A lift cylinder hangs in a yoke that tilts on two short trunnions. This part joins one trunnion to the plate bolted on the cylinder's rear.

- Datum: the trunnion axis; distances along the cylinder.
- Yoke plate: 140 mm square, its near face 84 mm from the axis; permanent joint.
- Trunnion: spigot 24 mm across and 12 mm long, also a permanent joint. The middle of its bearing lies 27.5 mm outside this part's outer face.
- Outer face: 70 mm from the cylinder's middle plane, flush with the plate's edge. Other links swing past at 73 mm.
- Load: the cylinder pulls with up to 9.2 kN away from the trunnions, shared by two ears, many times a day.
- 120 a year, for a dry indoor hall.

Each ear takes 4.6 kN, and the tension hardly matters. What counts is that the bearing stands outside the ear and bends it across its thickness. From the bearing's middle to the ear's middle is 33.5 mm, so the moment is 154 N m.

I use 12 mm S235 plate, as thick as the spigot is long. The eye is 52 mm across. With the spigot welded in, its section has 52 × 12² / 6 = 1,250 mm³ and sees 123 MPa at the full pull, about half of yield.

From the eye the ear widens to 70 mm at the yoke plate. There the same moment gives 92 MPa, which suits a foot that is welded through its whole thickness and loaded many times a day.

A foot cut square couldn't be welded so. Flush with the plate's edge, it would leave no corner for a fillet on the outer face, which the pull puts in tension. An inner fillet with a 5 mm throat lies 41 mm from the bearing's middle and would alone see 4,600 × 41 / (70 × 5² / 6) = 647 MPa. So the foot's outer edge has a 45° bevel, 10 mm deep, to be filled flush, with a fillet inside to close the 2 mm that stay square.

The blank is laser-cut, with a 24.2 mm hole for the spigot; only the bevel is left to grind. It is flat and symmetrical, so it fits either side with the bevel turned outward.

CAD program (CadQuery, mm):

```python
"""Yoke ear."""

import cadquery as cq

WELD_PLAY = 0.2
TRUNNION_SPIGOT = 24
BAR_T = 12
RAM_BACK = 96
YOKE_T = 12
YOKE_EAR = (52, 70)
FOOT_BEVEL = 10  # at 45°, for the weld to the yoke plate

eye = YOKE_EAR[0]
length = RAM_BACK - YOKE_T
height = YOKE_EAR[1]
t = BAR_T

lug = (
    cq.Workplane("XY")
    .moveTo(0, -eye / 2)
    .lineTo(length, -height / 2)
    .lineTo(length, height / 2)
    .lineTo(0, eye / 2)
    .threePointArc((-eye / 2, 0), (0, -eye / 2))
    .close()
    .moveTo(0, 0)
    .circle((TRUNNION_SPIGOT + WELD_PLAY) / 2)
    .extrude(t)
    .faces(">X")
    .edges(">Z")
    .chamfer(FOOT_BEVEL)  # the top is the ear's outer face
)

result = lug
```
